- Carries a cabinet's electrical gear upright, 62 kg when wired, and earths it through its fixings.
- Enters from the front between posts 793 apart. Datum: its middle; x right, z up.
- Three full-width crossbars behind it: M6 at x ±100, ±300; z 0, ±850. Allow 1.5 misfit.
- M4 threads (x at z): ±100, ±300 at −695, −445, 280; 0, ±275 at −605, −345, 175; 10, 10±150 at 680; 230±75 at 85, −250; 246±50 at 480; 78.5, 78.5±200 at 575, 785; 250±50 at 385; −352 at −295, −295±400; 352 at 90±200, 90±600; −235±15 at 625±55.
- M5 threads: −200±80, ±80 at −90±142; 250±52 at 680±56; −298, 150 at 455±78.
- M6 threads: 128±208 at −770; −277 at 387; −292, −56 at −310; −286.5, −61.5 at −570; 244 at −100.
- M6 from behind: −298, 150 at 405, 455, 505.
- Hanger studs, M6: ±372 at 829.6, 864.6.
- 300 yearly.

Earthing through the fixings rules out paint, so the plate is galvanised sheet, left bare. It is 2.28 thick, laser cut with all 95 holes in one set-up, then bent twice.

It is 780 × 1760, which leaves 6.5 on each side between the posts. The long edges are folded into flanges 20 deep that stiffen it while it hangs. They point forward, because the crossbars lie flat on its back from edge to edge.

No one can hold a nut behind a plate that is already in the cabinet, so the threads are clinch nuts, pressed in from behind: 49 of M4, 16 of M5 and 8 of M6. Four pressed studs take the hangers. Six plain holes pass screws from the back.

The twelve bolts to the crossbars pass holes of 9. That gives M6 the 1.5 each way that a welded frame needs.

The model, in build123d:

```python
"""Mounting plate. Origin in the middle of its front face; y is up (the brief's z), z points forward.
The heights listed below count from the cabinet's foot, 1185 under that middle."""

import math
from build123d import *

HEIGHT = 2150
PLATE_T = 2.28
SIDES = (-1, 1)
CLEAR = {4: 4.5, 5: 5.5, 6: 6.6, 12: 14}
CLINCH = {4: (5.4, 7.9, 2), 5: (6.4, 8.7, 2), 6: (8.7, 11, 4)}  # clinch nuts: hole, body, height
CLINCH_HOLE = CLINCH[6][0]
COAT = 0.07  # powder on the cabinet's slides, on which the hangers rest; the plate itself is bare


def corners(x, y):
    return [(i * x, j * y) for j in SIDES for i in SIDES]


def row(count, pitch, middle=0):
    return [middle + (k - (count - 1) / 2) * pitch for k in range(count)]


DOOR_FOOT = 220
DOOR_H = HEIGHT - DOOR_FOOT
MID_Z = DOOR_FOOT + DOOR_H / 2
GRID_PITCH = 25
SLIDE_Z = 2096
DUCT_GAP = 1.5  # room for the lips of the risers' covers
MODULE_DIN_SCREWS = row(2, 150)
LOOM_PILLAR_AT = (244, 1085)
PLATE_W, PLATE_H, PLATE_FLANGE = 780, 1760, 20
PLATE_RAIL_Z = row(3, 34 * GRID_PITCH, MID_Z)
PLATE_SCREW_X = row(4, 200)
PLATE_HOLE = 9
HANGER_X = PLATE_W / 2 - 3
HANGER_STUDS = [(-15, z) for z in row(2, 35, -64)]
RISER_W = 60
RISER_X = 352
DUCT_L = 2 * (RISER_X - DUCT_GAP) - RISER_W
DUCT_Z = FIELD_DUCT, MOTOR_DUCT, BRANCH_DUCT = 580, 840, 1360
SHORT_DUCT_Z, SHORT_DUCT_L = (1760, 1970), 484
STUB_DUCT_Z, STUB_DUCT_L, STUB_DUCT_SCREWS = 1570, 141, row(2, 100)  # under the roof's terminals
SHORT_DUCT_X, STUB_DUCT_X = ((DUCT_L - length) / 2 for length in (SHORT_DUCT_L, STUB_DUCT_L))
RISER_Z = (FIELD_DUCT + SHORT_DUCT_Z[-1]) / 2
POWER_RISER_L = 1000
POWER_RISER_Z = BRANCH_DUCT + (RISER_W - POWER_RISER_L) / 2
DUCT_SCREWS, SHORT_DUCT_SCREWS, RISER_SCREWS, POWER_RISER_SCREWS = row(3, 275), row(3, 200), row(4, 400), row(3, 400)
DIN_Z = TERMINAL_ROW, CONTACTOR_ROW, BRANCH_ROW = 490, 740, 1465
DIN_SCREWS = row(4, 200)
CONTROL_ROW = 1865
CONTROL_DIN_X = 10
CONTROL_DIN_SCREWS = row(3, 150)
MODULE_RAILS = PLATE_MODULE_AT, RELAY_RAIL_AT = (230, 1270), (230, 935)
ROOF_RAIL_AT = (246, 1665)
ROOF_DIN_SCREWS = row(2, 100)
MAIN_X = -235
MAIN_Z = 1810
MAIN_HOLES = corners(15, 55)
BUS_Z = row(3, -50, 1640)
INSULATOR_X = (-298, 150)
POLE = 18
PILLAR_Z = row(2, 156, BUS_Z[1])
PILLARS = [(x, z) for x in INSULATOR_X for z in PILLAR_Z]
DRIVE_X = (-200, 0)
DRIVE_Z = 1095
DRIVE_HOLES = corners(80, 142)
DRIVE_POLES = row(4, POLE, -47)
MOTOR_CABLE_D, DRIVE_OUTLET = 18, DRIVE_POLES[0]
MOTOR_CLIP_UP = 35
TRANSFORMER_X = 250
TRANSFORMER_HOLES = corners(52, 56)
ARRESTER_EARTH_AT = (-277, 1572)
CONTACTOR_W = 45
INTERLOCK_W = 15
AUXILIARY_W = 12
STARTER_X = sum(DRIVE_X) / 2 + DRIVE_OUTLET
AUXILIARY_X, INTERLOCK_X = (row(2, pitch, STARTER_X) for pitch in (AUXILIARY_W, 2 * (AUXILIARY_W + CONTACTOR_W) + INTERLOCK_W))
CONTACTOR_X = [x for i, middle in zip(SIDES, INTERLOCK_X) for x in row(2, -i * (CONTACTOR_W + INTERLOCK_W), middle)]  # in the order of the branches
MOTOR_CROSSINGS = [*((x + DRIVE_OUTLET, MOTOR_DUCT) for x in DRIVE_X), *((x, FIELD_DUCT) for x in CONTACTOR_X[::2])]
CABLE_PILLARS = [*((x + i * MOTOR_CABLE_D, z + MOTOR_CLIP_UP) for i, (x, z) in zip(2 * SIDES, MOTOR_CROSSINGS)), LOOM_PILLAR_AT]
EARTH_X = 128
EARTH_Z = 415
EARTH_SPACER_X = row(2, 416, EARTH_X)


def prism(sketch, start, end, plane=Plane.XY, mode=Mode.ADD, taper=0):
    """Extrudes a sketch along the plane's normal, from start to end."""
    extrude(plane.offset(start) * sketch, abs(end - start), dir=plane.z_dir * math.copysign(1, end - start), taper=taper, mode=mode)


def bosses(d, start, end, at=((0, 0),), plane=Plane.XY, mode=Mode.ADD):
    with BuildSketch() as s:
        with Locations(*at):
            Circle(d / 2)
    prism(s.sketch, start, end, plane, mode)


def holes(*sizes, **words):
    bosses(*sizes, **words, mode=Mode.SUBTRACT)


def folded(points, t, radius=None):
    """Section of a folded sheet: the points run along one face, and the metal lies to their left."""
    near, radius = [Vector(p) for p in points], radius or t
    ways = [(b - a).normalized() for a, b in zip(near, near[1:])]
    lefts = [Vector(-w.Y, w.X) for w in (ways[0], *ways, ways[-1])]
    far = [p + (a + b) * (t / (1 + a.dot(b))) for p, a, b in zip(near, lefts, lefts[1:])]
    with BuildSketch() as s:
        Polygon(*near, *far[::-1], align=None)
        for k in range(1, len(near) - 1):
            outside, inside = (near[k], far[k]) if ways[k - 1].cross(ways[k]).Z > 0 else (far[k], near[k])
            fillet(s.vertices().sort_by_distance(inside)[0], radius)
            fillet(s.vertices().sort_by_distance(outside)[0], radius + t)
    return s.sketch


def from_middle(places):
    """Places (x, height) on the door or the mounting plate, taken from its middle."""
    return [(x, z - MID_Z) for x, z in places]


DUCT_FIXINGS = ([(x, z) for z in DUCT_Z for x in DUCT_SCREWS] + [(SHORT_DUCT_X + x, z) for z in SHORT_DUCT_Z for x in SHORT_DUCT_SCREWS]
                + [(-RISER_X, POWER_RISER_Z + z) for z in POWER_RISER_SCREWS] + [(RISER_X, RISER_Z + z) for z in RISER_SCREWS]
                + [(STUB_DUCT_X + x, STUB_DUCT_Z) for x in STUB_DUCT_SCREWS])
DIN_FIXINGS = ([(x, z) for z in DIN_Z for x in DIN_SCREWS] + [(CONTROL_DIN_X + x, CONTROL_ROW) for x in CONTROL_DIN_SCREWS]
               + [(middle + x, z) for middle, z in MODULE_RAILS for x in MODULE_DIN_SCREWS] + [(ROOF_RAIL_AT[0] + x, ROOF_RAIL_AT[1]) for x in ROOF_DIN_SCREWS])
MAIN_FIXINGS = [(MAIN_X + x, MAIN_Z + z) for x, z in MAIN_HOLES]
DRIVE_FIXINGS = [(middle + x, DRIVE_Z + z) for middle in DRIVE_X for x, z in DRIVE_HOLES]
TRANSFORMER_FIXINGS = [(TRANSFORMER_X + x, CONTROL_ROW + z) for x, z in TRANSFORMER_HOLES]
PLATE_FIXINGS = [(x, z) for z in PLATE_RAIL_Z for x in PLATE_SCREW_X]
HANGER_FIXINGS = [(i * (HANGER_X + x), SLIDE_Z + COAT + z) for i in SIDES for x, z in HANGER_STUDS]
INSULATORS = [(x, z) for z in BUS_Z for x in INSULATOR_X]
EARTH_SPACERS = [(x, EARTH_Z) for x in EARTH_SPACER_X]
FIXING_NUTS = {4: DUCT_FIXINGS + DIN_FIXINGS + MAIN_FIXINGS, 5: DRIVE_FIXINGS + TRANSFORMER_FIXINGS + PILLARS}

with BuildPart() as p:
    edge, top = PLATE_W / 2, PLATE_FLANGE - PLATE_T
    prism(folded([(-edge, top), (-edge, -PLATE_T), (edge, -PLATE_T), (edge, top)], PLATE_T), -PLATE_H / 2, PLATE_H / 2, Plane.XZ)
    for d, places in FIXING_NUTS.items():
        holes(CLINCH[d][0], -PLATE_T, 0, from_middle(places))
    holes(PLATE_HOLE, -PLATE_T, 0, from_middle(PLATE_FIXINGS))
    holes(CLEAR[6], -PLATE_T, 0, from_middle(INSULATORS))
    holes(CLINCH_HOLE, -PLATE_T, 0, from_middle([*EARTH_SPACERS, ARRESTER_EARTH_AT, *CABLE_PILLARS]))
    holes(6, -PLATE_T, 0, from_middle(HANGER_FIXINGS))

result = p.part
```
